Between a lamp's pivot and its aimable head runs an arm that must also hide the cord, 6.4 mm thick in its sleeve. Distances count from the pivot's axis: the arm's root sits in a 12.1 mm socket with its floor at 9.5 mm, where a 10 mm hole brings the cord in; the outer end may lie anywhere from 240 to 300 mm, carries a 12.1 mm collar over its last 6 mm, and receives a hollow M10 x 1 spigot that enters 10.9 mm. Between its stops the pivot slips before the root sees more than 5 N m; the arm is in view, brass-coloured, and 4,000 are needed a year.

A single stock tube does all of this: 12 mm outside to suit socket and collar, with a 1.5 mm wall. Its 9 mm bore passes the cord and is also the tapping size for M10 x 1, so the end needs no insert and no drilling.

I saw it 271.5 mm long, which puts the outer end at 281 mm. The thread is 15 mm deep, so the spigot's 10.9 mm never reach its end. It is tapped after the collar has been brazed on, through the collar, so brazing heat and flux cannot spoil it. The root bore has a 0.5 mm chamfer where the cord enters.

Strength is no issue. The tube's section modulus is 116 mm³, so 5 N m gives 43 MPa, low for E355. Where the thread leaves 1 mm of wall, at the outer end, the bending is far smaller.

CAD program (CadQuery, mm):

```python
"""Front arm. ARM_ROOT and ARM_END count from the pivot's axis; the solid's z starts at the root and runs outward."""

import cadquery as cq

CORD_EDGE = 0.5  # chamfer where the cord enters a bore
LAMP_THREAD = 10  # M10 x 1, the lamp thread of IEC 60238
ARM_D, ARM_WALL, ARM_TAP = 12, 1.5, 15
ARM_ROOT = 9.5
ARM_END = 281

length = ARM_END - ARM_ROOT
arm = (
    cq.Workplane("XY")
    .circle(ARM_D / 2)
    .circle(ARM_D / 2 - ARM_WALL)
    .extrude(length)
    .faces(">Z")
    .workplane()
    .hole(LAMP_THREAD, ARM_TAP)
    .faces("<Z")
    .edges(cq.selectors.RadiusNthSelector(0))
    .chamfer(CORD_EDGE)
)

result = arm
```
